Insulating mount for a robot's two charging contacts, set in a metal door at its tail. Datum: the middle between the contacts, across and up, in mm.
- Contacts: copper, 12 high, 3 thick, at 10 below (80 long) and 10 above (78 long). They must not be interchangeable.
- Each is clamped by two screws, 60 apart, through metal sleeves 6.9 in diameter, with 10 mm flanges behind. From the contact's back to the flange is 8.1.
- Door: 2 mm sheet with a window of 91 × 41, and two M4 screws from outside at 53 left and right.
- The dock's sprung contacts press from outside; a bare flat object must not easily bridge both poles.
- 42 V, 6 A; a poor contact may get hot.
- 400 a year.

Heat at a bad contact decides the material: flame-retardant polycarbonate, grade V0. For 400 flat pieces a year, milling from plate costs less than a mould.

The block is 120 × 40 × 12 mm. Its ends are cut back by 4 mm, which leaves a land 90 mm wide that fills the door's window and stands 2 mm proud of the sheet. The ends lie behind the door, 8 mm thick, with 5 mm holes for M4 brass inserts.

Each contact lies in a pocket 4 mm deep. Being 3 mm thick, it sits 1 mm below the surface, so a flat plate laid across touches neither pole. A rib of 7.6 mm separates them. The pockets are 80.4 and 78.4 mm long, so the longer contact does not fit the upper one. With both insert holes at one height, the block would also fit the door upside down, which swaps the poles that the dock meets. The left insert hole, seen from outside, therefore lies 3 mm higher than the right one. The door's designer is asked to move the left screw hole up by the same 3 mm, before either part is made. Upside down, both holes then miss the door's by 3 mm, and the land has only 0.5 mm of play in the window, so the block then fits one way only.

Holes of 7.2 mm clear the sleeves. The plastic left under a contact is 8 mm against 8.1 mm of sleeve, so the screws clamp metal on metal, and creep cannot loosen them.

CAD program (build123d, mm):

```python
"""Dock holder."""

from build123d import *

DOWN = (Align.CENTER, Align.CENTER, Align.MAX)
SIDES = (-1, 1)  # below, above
DOCK_W = 120
DOCK_H = 40
DOCK_T = 12
DOCK_SCREW_Y = 53
DOCK_SCREW_RISE = 3  # the left screw sits higher, and must do so in the door too, so that the holder fits one way only
DOCK_LAND_W, DOCK_LAND_H = 90, 4  # the holder's land stands out through the door
PLATE_LENGTHS = (80, 78)
PLATE_W = 12
PLATE_OFF = 10
PLATE_PITCH = 60
PLATE_SUNK = 4
SLEEVE_HOLE_D = 7.2

with BuildPart() as holder:
    with BuildSketch():
        RectangleRounded(DOCK_W, DOCK_H, 5)
    extrude(amount=-DOCK_T)
    with BuildSketch():
        for s, length in zip(SIDES, PLATE_LENGTHS):
            with Locations((0, s * PLATE_OFF)):
                RectangleRounded(length + 0.4, PLATE_W + 0.4, 3.7)
    extrude(amount=-PLATE_SUNK, mode=Mode.SUBTRACT)
    with GridLocations(DOCK_W + DOCK_LAND_W, 0, 2, 1):
        Box(DOCK_W, DOCK_H, DOCK_LAND_H, align=DOWN, mode=Mode.SUBTRACT)
    with GridLocations(PLATE_PITCH, 2 * PLATE_OFF, 2, 2):
        Hole(SLEEVE_HOLE_D / 2)
    with Locations((-DOCK_SCREW_Y, DOCK_SCREW_RISE), (DOCK_SCREW_Y, 0)):
        Hole(5 / 2)

result = holder.part
```
